- Carries the dial end of a pasta machine's eccentric shaft outside a pair of gears, and gives the dial its nine stops.
- Datum: outer face of the side plate, and the front tie rod. Distances run rearward along one level line.
- Tie rods: 5 mm necks at 0 and 83.5 mm, M5 nuts outside.
- Shaft: 5.9 mm, at 31.55 mm.
- Gears: 30.8 mm across, from 1.3 to 8.5 mm out. One turns at 58 mm; the other's axis circles the shaft's at 1.35 mm.
- Index pin: 3 mm, 15 mm from the shaft's axis, nine equally spaced stops over the upper half circle.
- Cover: inside face 11.9 mm out, 6.1 mm behind the rear rod and 25 mm above the line.
- Loads: 450 N on the shaft along the line; 81 N on the pin.
- No setting at assembly. 100,000 a year.

The shaft's place relative to the rods decides whether the rollers run parallel, so one piece should hold all three. A strip of S235, 20 × 2 mm, is bent into a bridge in a progressive die. The holes for shaft (6.0 mm) and rods (5.05 mm) are then drilled and reamed in one jig, and the piece is nickel-plated.

The bridge's inner face stands 8.9 mm off the plate, 0.4 mm beyond the gears. Its rear leg stands at 76 mm, so that its bend stays clear of the rear gear's tips.

Each leg takes 225 N over a height of 8.9 mm. Depending on how firmly the feet hold, that is 75 to 150 MPa, below the steel's 235.

Round the shaft the strip widens to a 38 mm disc with nine 3.3 mm holes. They leave webs of about 2.5 mm, and the pin drops in easily.

The part in CadQuery (millimetres):

```python
"""Brace. It bridges the gears, carries the eccentric shaft and is the dial's hole ring.

It is drawn in its place in the machine: X runs rearward, Y up, and Z outward from the middle between the side plates.
The front tie rod stands at X -24, Y 102, and the side plate's outer face at Z 75.5.
"""

from math import cos, radians, sin
import cadquery as cq


def polar(r, angle, centre=(0, 0)):
    return centre[0] + r * cos(radians(angle)), centre[1] + r * sin(radians(angle))


HALF = 74  # from the middle to the inner face of a plate
PLATE_T = 1.5
BODY_RODS = [(59.5, 102), (-24, 102)]
END_PLAY = 0.4
ROLLER_D = 25
ROLLER_AT = (34, 102)
GAP_MIN, GAP_MAX, SETTINGS = 0.1, 2.8, 9  # dough takes up the bearings' play, and the sheet comes out 0.3 to 3 thick
THROW = (GAP_MAX - GAP_MIN) / 2
DIAL_AT = (ROLLER_AT[0] - ROLLER_D - GAP_MIN - THROW, ROLLER_AT[1])
SHAFT_BORE = 6
ROWS_AT = 76.8
GEAR_HUB = 0.3
GEAR_WIDTH = 3.3
ROWS_END = ROWS_AT + 2 * (GEAR_WIDTH + GEAR_HUB)
BRACE_AT, BRACE_T, BRACE_W, BRACE_DISC, BRACE_CORNER, BRACE_HOLE = ROWS_END + END_PLAY, 2, 20, 19, 3, 5.05
BRACE_LOW, BRACE_HIGH = HALF + PLATE_T + BRACE_T / 2, BRACE_AT + BRACE_T / 2
BRACE_FRONT = -15.5
BRACE_REAR = 52  # the bend of the rear leg begins beyond the driving gear's tips
BRACE_ENDS = (-30.5, 64.7)
BRACE_BEND = 0.8 * BRACE_T  # inner radius of the bends
INDEX_R = 15
INDEX_HOLE = 3.3
INDEX_HOLES = [polar(INDEX_R, 180 * k / (SETTINGS - 1), DIAL_AT) for k in range(SETTINGS)]

h = BRACE_T / 2
outline = [
    (BRACE_ENDS[0], BRACE_LOW + h),
    (BRACE_FRONT - h, BRACE_LOW + h),
    (BRACE_FRONT - h, BRACE_HIGH + h),
    (BRACE_REAR + h, BRACE_HIGH + h),
    (BRACE_REAR + h, BRACE_LOW + h),
    (BRACE_ENDS[1], BRACE_LOW + h),
    (BRACE_ENDS[1], BRACE_LOW - h),
    (BRACE_REAR - h, BRACE_LOW - h),
    (BRACE_REAR - h, BRACE_HIGH - h),
    (BRACE_FRONT + h, BRACE_HIGH - h),
    (BRACE_FRONT + h, BRACE_LOW - h),
    (BRACE_ENDS[0], BRACE_LOW - h),
]
BENDS = "|Y and (not <X) and (not >X)"

brace = cq.Workplane("XZ", origin=(0, DIAL_AT[1], 0)).polyline(outline).close().extrude(BRACE_W / 2, both=True)

# inner sides of the bends, then the outer sides
brace = brace.edges(BENDS).filter(lambda e: BRACE_LOW < e.Center().z < BRACE_HIGH).fillet(BRACE_BEND)
brace = brace.edges(BENDS).filter(lambda e: not BRACE_LOW < e.Center().z < BRACE_HIGH).fillet(BRACE_BEND + BRACE_T)

brace = brace.edges("|Z and (<X or >X)").chamfer(BRACE_CORNER)

disc = cq.Workplane("XY", origin=(*DIAL_AT, BRACE_AT)).circle(BRACE_DISC).extrude(BRACE_T)
brace = brace.union(disc)

for places, d in (([DIAL_AT], SHAFT_BORE), (BODY_RODS, BRACE_HOLE), (INDEX_HOLES, INDEX_HOLE)):
    brace = brace.cut(cq.Workplane("XY").pushPoints(places).circle(d / 2).extrude(2 * BRACE_AT))

result = brace
```
